This is the fixed base of a 7 kg robot arm; 1,200 a year. Datum: foot face (z up) and J1 axis (x forward).

- Foot: M10 bolts at ±80 mm; 6 mm pins at y ±86.
- J1 reducer on z 173: pilot 85, sixteen M5 on 100, a 5 mm pin at x 50. Its 142 mm flange turns above.
- Stop block behind it: three 8 mm pins, two M5, radius 64.25.
- Felt ring 148/156 on z 195.5.
- Motor plate on z 129: axis x -110; M5 at x -118 and -136, y ±45.5. The 80 mm square motor hangs 122 mm down and enters from above. Its 15 mm belt runs to the reducer's shaft on z 137 to 152.
- Connector plate on x -193: six M4. Motor cover on z 167: four M4. Floor plate: six M4.
- Lifting brackets: two M6 each side, z 167.

Loads: 600 N m overturning, 395 N m twist; in a crash 2,100 N m on the stop block, whose tooth then bends. Dusty room, IP40. Tooling is limited to about €8,000.

A hollow column with a motor room behind it suits a casting, and the tooling limit points to sand. The material is A356 with 5 mm walls, about 1° of draft or more outside and 2 mm of stock on most machined faces.

- Column and motor room open into each other, so one core forms both and the belt can pass.
- The reducer's deck is machined to 10 mm under the screw heads. Its middle is bored out to 85 mm, so the metal can be fed there.
- The foot is 190 mm square and 14 mm thick. Flutes in the column's corners clear the bolts and their 22 mm seats.
- An 89 × 105 mm window in the roof lets the motor in.
- An 8 mm shelf on each side carries the motor plate.

Against sideways bending, the round column's front half alone would see 600,000 / (π × 77.5² × 5 / 2) = 13 MPa. Casting and stiffness set the wall, not strength. In a crash the stop's three pins bear on the 12 mm deck with 2,100,000 / (64.25 × 3 × 8 × 12) = 113 MPa, which A356 takes in the T6 temper.

The model, in CadQuery:

```python
"""Base."""

import math
import cadquery as cq

WALL = 5  # cast walls
STOCK = 2  # machining stock on the castings
BOND = 0.02  # a bonded pin's hole is reamed so much over
LEAD_IN = 0.5
PITCH = {4: 0.7, 5: 0.8, 6: 1.0}  # metric threads
CLEAR = {5: 5.5}  # ISO 273 medium clearance holes


def polar(radius, angle):
    return radius * math.cos(math.radians(angle)), radius * math.sin(math.radians(angle))


def circle_of(pcd, count, start=0):
    return [polar(pcd / 2, start + 360 * k / count) for k in range(count)]


def oblong(x0, x1, y0, y1, r):
    return [(x1 - r, y0 + r, r), (x1 - r, y1 - r, r), (x0 + r, y1 - r, r), (x0 + r, y0 + r, r)]


def square(half, r):
    return oblong(-half, half, -half, half, r)


def inset(outline, by):
    return [(x, y, r - by) for x, y, r in outline]


def corners(x, y):
    return [(x, y), (-x, y), (-x, -y), (x, -y)]


# The J1 reducer: a hollow strain wave unit, size 32. Its circular spline's face lies on the J1 seat.
FLANGE_D, FLANGE_T, BODY_D, LENGTH = 142, 13, 115, 44
SPLINE_PCD, SPLINE_SCREWS, SCREW, DOWEL = 100, 16, 5, 8
PILOT_D, SEAL_D, RECESS_D = 85, 148, 143
SEAT_WALL = 10  # of the link that carries the circular spline
JOINT_GAP, SEAL_SEAT, FELT = 1.5, 2, 4  # a square felt ring keeps dust out of the gap; it is squeezed by an eighth
RIM = LENGTH - FLANGE_T - SCREW - JOINT_GAP
CLEAR_D, SPOT_D = 166, 114
MARK, MARK_DEPTH = 4, 3  # at zero, a 4 mm gauge key drops into a notch on each side of J1 to J4

STOP_RADIUS = (FLANGE_D + BODY_D) / 4
STOP_PINS = [polar(STOP_RADIUS, 180 + a) for a in (-18, 0, 18)]
STOP_HOLES = [polar(STOP_RADIUS, 180 + a) for a in (36, -36)]

COVER_SCREW = 4
COVER_EDGE = 7
FOOT, FOOT_T, FOOT_R = 190, 14, 15
FOOT_HOLES, FOOT_HOLE_D, FOOT_SEAT_D = corners(80, 80), 12, 22  # for M10 bolts and their washers
FOOT_DOWELS, FOOT_DOWEL = [(0, 86), (0, -86)], 6
COLUMN = [(10, 86, 38), (56, 84, 50), (102, 82.5, 64), (150, 81, 76), (200, 80, 79)]  # z, half width, corner radius
J1_SEAT = cq.Plane((0, 0, 173))
LIFTING_Z, LIFTING_R, LIFTING_DEPTH = 167, 82, 14  # two M6 threads on each side, in the J1 deck, take the lifting brackets
LIFTING_WAYS = [side + by for side in (90, 270) for by in (-26, 26)]
BOX_BACK, BOX_HALF, BOX_TOP, BOX_ROOF = -193, 66, 167, 160.5
BOX_RIM = oblong(-191, -86, -65, 65, 14)
BOX_WINDOW = oblong(-181.5, -92.5, -52.5, 52.5, 10)  # the J1 motor passes it with its plate and pulley
COVER_HOLES = [(x, s * (65 - COVER_EDGE)) for x in (-170, -107) for s in (1, -1)]
BASE_COVER_SEAT = cq.Plane((0, 0, BOX_TOP))
SHELF_TOP, SHELF_T, SHELF_GAP = 129, 8, 41.5  # 7.5 mm are left between pulley and roof for the belt to pass
BELT_CENTRES = 110
J1_MOTOR = cq.Plane((-BELT_CENTRES, 0, SHELF_TOP))
J1_PLATE_HOLES = [(x, y) for x in (-8, -26) for y in (45.5, -45.5)]
BOTTOM_PLATE = [(0, 0, 76), (-169, 40, 16), (-169, -40, 16)]
BOTTOM_DEPTH = 5.5
BOTTOM_HOLES = [(x, s * y) for x, y in ((49, 49), (-45, 64), (-176, 47)) for s in (1, -1)]
PANEL = cq.Plane((BOX_BACK, 0, 0), (0, -1, 0), (-1, 0, 0))
PANEL_WINDOW = oblong(-39, 39, 29, 143, 10)
PANEL_HOLES = [(x, y) for x in (45, -45) for y in (26, 85, 144)]


def tangents(outline):
    """Start, middle and end of each arc of an outline."""
    ways = [
        math.degrees(math.atan2(y1 - y0, x1 - x0) - math.acos((r0 - r1) / math.hypot(x1 - x0, y1 - y0)))
        for (x0, y0, r0), (x1, y1, r1) in zip(outline, outline[1:] + outline[:1])
    ]
    arcs = []
    for k, (x, y, r) in enumerate(outline):
        sweep = (ways[k] - ways[k - 1]) % 360
        offsets = [polar(r, ways[k - 1] + sweep * t) for t in (0, 0.5, 1)]
        arcs.append([(x + dx, y + dy) for dx, dy in offsets])
    return arcs


def draw(plane, outline, z=0):
    """The closed wire of an outline, at a height above a plane."""
    arcs = tangents(outline)
    sketch = cq.Workplane(plane).workplane(offset=z).moveTo(*arcs[0][0])
    for arc, following in zip(arcs, arcs[1:] + arcs[:1]):
        sketch = sketch.threePointArc(arc[1], arc[2]).lineTo(*following[0])
    return sketch.close()


def lofted(rows, ruled=False):
    """A smooth solid through (height, outline) rows."""
    wires = [draw("XY", outline, z).val() for z, outline in rows]
    return cq.Workplane(obj=cq.Solid.makeLoft(wires, ruled))


def prism(plane, outline, z0, z1):
    return draw(plane, outline, z0).extrude(z1 - z0)


def block(x0, x1, y0, y1, z0, z1):
    return cq.Workplane("XY", origin=(x0, y0, z0)).box(x1 - x0, y1 - y0, z1 - z0, centered=False)


def bore(plane, d, z0, z1, points):
    return cq.Workplane(plane).workplane(offset=z0).pushPoints(points).circle(d / 2).extrude(z1 - z0)


def placed(tool, plane, points):
    """Copies of a solid at points of a plane."""
    at = cq.Location(plane)
    copies = [tool.moved(at * cq.Location(cq.Vector(x, y, 0))) for x, y in points]
    return cq.Workplane(obj=cq.Compound.makeCompound(copies))


def drilled(plane, d, depth, drill_d, drill_depth, points):
    """Holes into a plane, each above a deeper drilled hole with its 140 degree point."""
    tip = drill_d / 2 * math.tan(math.radians(20))
    tool = (
        cq.Workplane("XZ")
        .polyline([
            (0, 0),
            (d / 2, 0),
            (d / 2, -depth),
            (drill_d / 2, -depth),
            (drill_d / 2, -drill_depth),
            (0, -drill_depth - tip),
        ])
        .close()
        .revolve(360, (0, 0, 0), (0, 1, 0))
    )
    return placed(tool.val(), plane, points)


def tap(plane, size, depth, points):
    return drilled(plane, size, depth, round(size - PITCH[size], 1), depth + 2 * PITCH[size], points)


def ream(plane, d, depth, points):
    return drilled(plane, d, depth, round(d - 0.2, 1), depth + 1, points)


def upward(z):
    """A plane that looks down, for holes from below."""
    return cq.Plane((0, 0, z), (1, 0, 0), (0, 0, -1))


def radial(r, z, angle):
    """A plane at a radius from the z axis that looks outward."""
    return cq.Plane((*polar(r, angle), z), (0, 0, 1), (*polar(1, angle), 0))


def column(wall=0):
    rows = [(z, inset(square(half, r), wall)) for z, half, r in COLUMN]
    flute = cq.Solid.makeCone(FOOT_SEAT_D / 2 + 2 + wall, FOOT_SEAT_D / 2 + 5 + wall, 130)
    return lofted(rows).cut(placed(flute, cq.Plane.XY(), FOOT_HOLES))


def base_skin():
    foot = lofted([
        (-STOCK, square(FOOT / 2, FOOT_R)),
        (FOOT_T + 1.6, square(FOOT / 2 - 0.5, FOOT_R)),
    ])
    box = lofted([
        (-STOCK, oblong(BOX_BACK - 5, -20, -BOX_HALF - 3.5, BOX_HALF + 3.5, 14)),
        (BOX_TOP - 2, oblong(BOX_BACK - 1.6, -20, -BOX_HALF - 0.4, BOX_HALF + 0.4, 14)),
    ])
    rim = lofted([(BOX_TOP - 3, inset(BOX_RIM, -0.3)), (BOX_TOP + STOCK, inset(BOX_RIM, -0.1))])
    return column().union(foot).union(box).union(rim)


def base_room():
    deck = J1_SEAT.origin.z - SEAT_WALL - STOCK
    halves = ((FOOT_T, BOX_HALF - 2), (BOX_ROOF - 14, BOX_HALF - 4.5), (BOX_ROOF, BOX_HALF - 12))
    box = lofted([(z, oblong(BOX_BACK + 8, -30, -half, half, 10)) for z, half in halves], ruled=True)
    room = column(WALL).intersect(block(-100, 100, -100, 100, FOOT_T, deck)).union(box)
    for y0, y1 in ((SHELF_GAP, 70), (-70, -SHELF_GAP)):
        room = room.cut(block(-BELT_CENTRES - 34, -BELT_CENTRES, y0, y1, SHELF_TOP - SHELF_T, SHELF_TOP + STOCK))
    return (
        room
        .union(prism("XY", inset(BOTTOM_PLATE, 12), -STOCK - 1, FOOT_T + 1))
        .union(prism("XY", BOX_WINDOW, BOX_ROOF - 1, BOX_TOP + STOCK + 1))
    )


def spline_seat():
    """The recess, wall and seal seat of the link that carries a reducer's circular spline."""
    through, seal_floor = -SEAT_WALL - STOCK - 1, RIM - SEAL_SEAT
    return (
        cq.Workplane("XZ", origin=J1_SEAT.origin.toTuple())
        .polyline([
            (0, through),
            (SPOT_D / 2, through),
            (SPOT_D / 2, -SEAT_WALL),
            (PILOT_D / 2, -SEAT_WALL),
            (PILOT_D / 2, -LEAD_IN),
            (PILOT_D / 2 + LEAD_IN, 0),
            (RECESS_D / 2, 0),
            (RECESS_D / 2, RIM),
            (SEAL_D / 2, RIM),
            (SEAL_D / 2, seal_floor),
            (CLEAR_D / 2, seal_floor),
            (CLEAR_D / 2, RIM + 4),
            (0, RIM + 4),
        ])
        .close()
        .revolve(360, (0, 0, 0), (0, 1, 0))
    )


def zero_mark():
    """A notch in the edge of a link, cut in one set-up with the reducer's seat."""
    start, end = (SEAL_D / 2 + FELT + out for out in (0.5, 6))
    return (
        cq.Workplane(J1_SEAT)
        .workplane(offset=RIM - SEAL_SEAT)
        .center(-(start + end) / 2, 0)
        .slot2D(end - start + MARK, MARK)
        .extrude(-MARK_DEPTH)
    )


through = SEAT_WALL + STOCK + 1

cuts = [
    # mounting face
    block(BOX_BACK - 6, FOOT / 2 + 1, -FOOT / 2 - 1, FOOT / 2 + 1, -STOCK - 1, 0),
    # bottom plate rebate and threads
    prism("XY", inset(BOTTOM_PLATE, -0.5), 0, BOTTOM_DEPTH),
    tap(upward(BOTTOM_DEPTH), 4, FOOT_T + 1.5 - BOTTOM_DEPTH, BOTTOM_HOLES),
    # bolt holes, dowel holes and bolt seats
    bore("XY", FOOT_HOLE_D, 0, FOOT_T + 2, FOOT_HOLES),
    ream(upward(0), FOOT_DOWEL, 8, FOOT_DOWELS),
    bore("XY", FOOT_SEAT_D, FOOT_T + 2, FOOT_T, FOOT_HOLES),
    # J1 seat, with its screws, pins and stop
    spline_seat(),
    zero_mark(),
    bore(J1_SEAT, CLEAR[SCREW], 0, -through, circle_of(SPLINE_PCD, SPLINE_SCREWS, 180 / SPLINE_SCREWS)),
    ream(J1_SEAT, SCREW + BOND, SEAT_WALL + 0.5, [(SPLINE_PCD / 2, 0)]),
    ream(J1_SEAT, DOWEL + BOND, through, STOP_PINS),
    tap(J1_SEAT, SCREW, through + 1, STOP_HOLES),
    # cover face and threads
    prism(BASE_COVER_SEAT, oblong(-203, -83, -75, 75, 10), 0, STOCK + 1),
    tap(BASE_COVER_SEAT, COVER_SCREW, 10.5, COVER_HOLES),
    # motor shelf and motor plate threads
    prism(J1_MOTOR, oblong(-45, 11, -52.5, 52.5, 10), 0, STOCK + 1),
    tap(J1_MOTOR, 5, SHELF_T + 1.6, J1_PLATE_HOLES),
    # panel face, window and threads
    block(BOX_BACK - 6, BOX_BACK, -BOX_HALF - 4, BOX_HALF + 4, -1, BOX_TOP + 1),
    prism(PANEL, PANEL_WINDOW, 0, -9),
    tap(PANEL, 4, 9.5, PANEL_HOLES),
]
# lifting threads
cuts += [tap(radial(LIFTING_R, LIFTING_Z, angle), 6, LIFTING_DEPTH, [(0, 0)]) for angle in LIFTING_WAYS]

base = base_skin().cut(base_room())
for tool in cuts:
    base = base.cut(tool, clean=False)

result = base
```
